A brass tube fitting is closed at its rear by this part, which keeps a toothed grip ring and a seal inside against 230 N in service and 590 N at proof pressure. The fitting's bore is 13.5 H7 with its mouth as datum; its outside is 15.6 mm round for the first 3.3 mm and a 16 mm hexagon beyond. The grip ring's rim, 11.9 to 13.3 mm across, must be backed 9 mm inside the mouth.

A release sleeve, 9.8 mm outside, slides through. Near its inner end it has a 10.6 mm bead, whose full width ends 7.3 mm inside the mouth at rest and then slopes down at 45° toward the mouth. The bead must keep the sleeve in, yet let it move 0.4 mm outward. At its outer end the sleeve has a 15.8 mm button, 1.7 mm outside the mouth at rest, which must stop on this part after a 0.9 mm push. The sleeve's nose is made small enough to pass this part, then opened with a drift to the bead's full size before both go into the fitting. No later adjustment is possible; 50,000 a year.

Pressing is quicker than threading two parts, so the bush is turned from brass and pressed home, with dark nickel plating.

Two ribs of 13.55 h7 grip the bore. Against the H7 bore they are 0.014 to 0.05 mm tight before plating, so no pair within limits is loose. Each has a 0.6 mm sloped lead for pressing in and a square back that resists coming out. They lie 4.4 to 9 mm inside the mouth, where the hexagon's thicker wall supports them. The body between is about 13.0 mm and does not touch.

The ribs alone do not hold the proof load, and at the loosest fit they are not sure to hold even the 230 N in service. Their full width is 2.4 mm long in all, or 102 mm². At 0.014 mm tight they press with about 10 MPa, which holds some 150 N at a friction of 0.15; at 0.05 mm it is some 550 N, still under 590 N. The square backs and the wall beside the ribs add to this, but not by a sure amount. So the bush is also bonded as it is pressed in, from its outer rib to the flange, with a retaining compound and an activator, as nickel slows the cure. A 13.0 mm body would leave a gap of 0.26 mm on each side there, more than such compounds surely fill, so behind the outer rib it is turned to 13.3 mm, which leaves 0.1 mm. Over the outer rib and the body behind it, about 235 mm², 590 N is then only 2.5 MPa. The inner rib stays dry, so that no compound is pushed onto the teeth.

A flange, 14.5 mm across and 0.8 mm thick, stops on the mouth and puts the inner end at 9 mm. Its outer face stops the sleeve's button after the 0.9 mm push.

The 10 mm bore guides the sleeve with 0.2 mm of play. An 11 mm recess, 2.4 mm deep, houses the bead. Its edge meets the bead's slope after 0.4 mm of outward movement.

CAD program (FreeCAD, mm):

```python
"""Retaining bush. z = 0 is its inner end, 9 mm inside the fitting's mouth, and z runs out toward the mouth."""

from math import cos, radians, sin, tan
import FreeCAD as App
import Part
from FreeCAD import Vector

PLAY = 0.1
EDGE = 0.2
LEAD_L, LEAD_ANGLE = 0.6, 25  # lead-ins for press fits and O-rings
TUBE_D = 8  # ISO 14743 push-in tube
PIPE_L = 9.5
HEX_AT = 37
HEX_L = 7.5
FITTING_HEX_L = 13
FITTING_END_L = 3.3
SHOULDER_L = 0.5
STRIP = 0.25
TOOTH_ANGLE = 45
TOOTH_BEND = 1
TOOTH_ROOT_D = 11.1
BUSH_FLANGE_D, BUSH_FLANGE_L = 14.5, 0.8
BUSH_SEAT_D, BUSH_L, BUSH_BORE, CATCH_D = 13.5, 9, 10, 11
RIB_TIGHT, RIB_L, RIB_PITCH = 0.05, 1.8, 2.8  # two barbed ribs grip inside the hexagon, as an H7/u7 fit
BOND_GAP = 0.1  # on each side behind the outer rib, filled with retaining compound
BEAD, BEAD_LAND = 0.4, 0.3  # keeps the release ring in the bush
RELEASE_FLOAT = 0.4  # the release ring gives way as a pull on the tube closes the teeth, then backs them
FITTING_AT = HEX_AT + HEX_L - PIPE_L
LEAD_D = 2 * LEAD_L * tan(radians(LEAD_ANGLE))
TUBE_BORE = TUBE_D + 2 * PLAY
FITTING_L = PIPE_L + SHOULDER_L + FITTING_HEX_L + FITTING_END_L
RIB_D = BUSH_SEAT_D + RIB_TIGHT
BUSH_AT, BUSH_D = FITTING_AT + FITTING_L - BUSH_L, RIB_D - LEAD_D
BOND_D = BUSH_SEAT_D - 2 * BOND_GAP
KNEE_R = TOOTH_ROOT_D / 2 - (TOOTH_BEND + STRIP) * sin(radians(TOOTH_ANGLE))
KNEE_H = (TOOTH_BEND + STRIP) * (1 - cos(radians(TOOTH_ANGLE)))
SPREADER_D, RELEASE_D = TUBE_BORE + 2 * EDGE, BUSH_BORE - 2 * PLAY
RELEASE_AT = BUSH_AT - KNEE_H - (KNEE_R - SPREADER_D / 2) * tan(radians(TOOTH_ANGLE))  # its nose rests on the teeth
BEAD_TO = ((RELEASE_D - SPREADER_D) / 2 + BEAD) / tan(radians(LEAD_ANGLE)) + BEAD_LAND
CATCH_L = RELEASE_AT + BEAD_TO + BEAD - PLAY + RELEASE_FLOAT - BUSH_AT


def half_section(*corners):
    """Sketches the outline of a turned piece from (diameter, z) corners."""
    points = [Vector(d / 2, 0, z) for d, z in corners]
    return Part.Face(Part.makePolygon(points + points[:1]))


back = BUSH_L + BUSH_FLANGE_L
bush = half_section(
    (CATCH_D, 0), (BUSH_D, 0),
    (RIB_D, LEAD_L), (RIB_D, RIB_L), (BUSH_D, RIB_L), (BUSH_D, RIB_PITCH),
    (RIB_D, RIB_PITCH + LEAD_L), (RIB_D, RIB_PITCH + RIB_L), (BOND_D, RIB_PITCH + RIB_L),
    (BOND_D, BUSH_L), (BUSH_FLANGE_D, BUSH_L), (BUSH_FLANGE_D, back),
    (BUSH_BORE, back), (BUSH_BORE, CATCH_L), (CATCH_D, CATCH_L),
).revolve(Vector(0, 0, 0), Vector(0, 0, 1), 360)
bush = bush.makeChamfer(EDGE, [e for e in bush.Edges if e.BoundBox.ZMin > back - 0.01])

result = bush
Part.show(result)
```
